To balance a lens, the user slides a camera's sensor head along its base and clamps it by hand, without tools. Design the handle for the clamping bolt.

Datum: the bolt's axis, on the plate under its head.
- The bolt is an M6 with a hexagon head, 10 mm across flats and 4 mm high. It may stop at any angle when tight.
- The handle swings 70°, half to each side of straight back.
- It leaves the head through a window whose upper edge is 10.5 mm above the plate. At 16.5 mm behind the bolt the window is 36 mm wide.
- The plate ends 6 mm behind the bolt. Beyond it, the next surface is 3 mm below the plate's top.
- A finger pushes with 30 N, 25 mm from the axis.
- The head's cover closes over the handle and can hold it down.
- Yearly need: 4,000.

A finger at 25 mm gives 0.75 N m, enough to clamp an M6 by hand. I mould the lever in PA6 with 30% glass: it is stiff, and one shot forms grip and socket together.

The socket has twelve points. Once the bolt is tight, the lever goes on in steps of 30°, so it can't always have its full swing. I set it to tighten at the end of the 70° or up to 30° before, never beyond. At worst 40° is left for opening. Play on a small bolt head can take 6° of that, and the other 34° back the M6 off by 0.09 mm: enough to free flat plates clamped by hand. At 9.92 mm across flats it grips a full 10 mm head lightly. Standard M6 heads may measure as little as 9.78 mm; on those it has up to 3° of play each way, and only the cover keeps it from lifting.

The cap is 14.6 mm across, and its top lies 9.5 mm above the plate, 1 mm under the window's edge. Above the bolt's head it is hollow, which leaves a 2 mm roof instead of a thick lump that would sink.

The arm reaches 27.4 mm and is 4 mm thick. Past the plate's edge it drops to 1.8 mm below the plate's top, which makes a paddle 11.3 mm deep for the finger. Where it leaves the cap it is 6 mm high, and 30 N bends it with about 35 MPa.

The part in build123d (millimetres):

```python
"""Clamp lever. An arm with a paddle. Its twelve-point cap goes on the tightened bolt, and the head's cover keeps it there."""

from math import cos, radians, sin, sqrt, tan
from build123d import *

def polar(r, *angles):
    return [(r * cos(radians(a)), r * sin(radians(a))) for a in angles]


WALL = 2
DRAFT = 1
ALONG_Y = Plane.XZ


def rect(x0, x1, y0, y1, r=0):
    with BuildSketch() as sketch:
        with Locations(((x0 + x1) / 2, (y0 + y1) / 2)):
            Rectangle(abs(x1 - x0), abs(y1 - y0))
        if r:
            fillet(sketch.vertices(), r)
    return sketch.sketch


def circles(points, d):
    with BuildSketch() as sketch:
        with Locations(*points):
            Circle(d / 2)
    return sketch.sketch


def circle(r, x=0, y=0):
    return circles([(x, y)], 2 * r)


def polygon(points, r=0):
    with BuildSketch() as sketch:
        Polygon(*points, align=None)
        if r:
            fillet(sketch.vertices(), r)
    return sketch.sketch


def hexagon(across):
    return polygon(polar(across / sqrt(3), *range(0, 360, 60)))


def prism(outline, z0, z1, draft=0, on=Plane.XY):
    """The outline at z0, drawn to z1; draft narrows it on the way."""
    rise, solids = Vector(0, 0, abs(z1 - z0)), []
    for face in outline.faces():
        face = face if face.normal_at().Z > 0 else -face
        solid = Solid.extrude_taper(face, rise, draft) if draft else Solid.extrude(face, rise)
        solids.append(on.location * Pos(0, 0, z0) * (solid if z1 > z0 else solid.mirror(Plane.XY)))
    return solids


def pad(outline, z0, z1, draft=0, on=Plane.XY):
    add(prism(outline, z0, z1, draft, on))


def pocket(outline, z0, z1, draft=0, on=Plane.XY):
    add(prism(outline, z0, z1, draft, on), mode=Mode.SUBTRACT)


def trim(outline, z0, z1, draft=0, on=Plane.XY):
    add(prism(outline, z0, z1, draft, on), mode=Mode.INTERSECT)


def revolved(profile, on=Plane.XY):
    """A solid of revolution about the plane's normal, from (r, z) corners."""
    section = Face(Wire.make_polygon([(r, 0, z) for r, z in profile]))
    return on.location * Solid.revolve(section, 360, Axis.Z)


def turn(profile, points=((0, 0),), mode=Mode.ADD, on=Plane.XY):
    add([on.location * Pos(x, y) * revolved(profile) for x, y in points], mode=mode)


def bosses(points, d, z0, z1, draft=0, on=Plane.XY, mode=Mode.ADD):
    """Round bosses from their root z0 to their tip z1, d across at the tip."""
    root = d / 2 + abs(z1 - z0) * tan(radians(draft))
    turn([(0, z0), (root, z0), (d / 2, z1), (0, z1)], points, mode, on)


def holes(points, d, z0, z1, draft=0, on=Plane.XY):
    """Holes from their mouth z0 to their end z1, d across at the end."""
    bosses(points, d, z0, z1, draft, on, Mode.SUBTRACT)


ORIGIN = [(0, 0)]
LEVER_H, BOLT_HEAD = 9.5, (10, 4)

with BuildPart() as lever:
    pad(circle(7.3), LEVER_H, 0.3, DRAFT)
    with BuildPart() as paddle:
        pad(rect(5, 28, -2, 2, 1), LEVER_H, -2, DRAFT)
        trim(polygon([(5, LEVER_H), (5, 3.5), (10, 3.5), (10.4, -1.8), (21.5, -1.8), (27.3, 7), (27.4, LEVER_H)]), -3, 3, on=ALONG_Y)
    pocket(hexagon(BOLT_HEAD[0] - 0.08) + Rot(0, 0, 30) * hexagon(BOLT_HEAD[0] - 0.08), 0, BOLT_HEAD[1])
    holes(ORIGIN, 8.6, BOLT_HEAD[1], LEVER_H - WALL, DRAFT)

result = lever.part
```
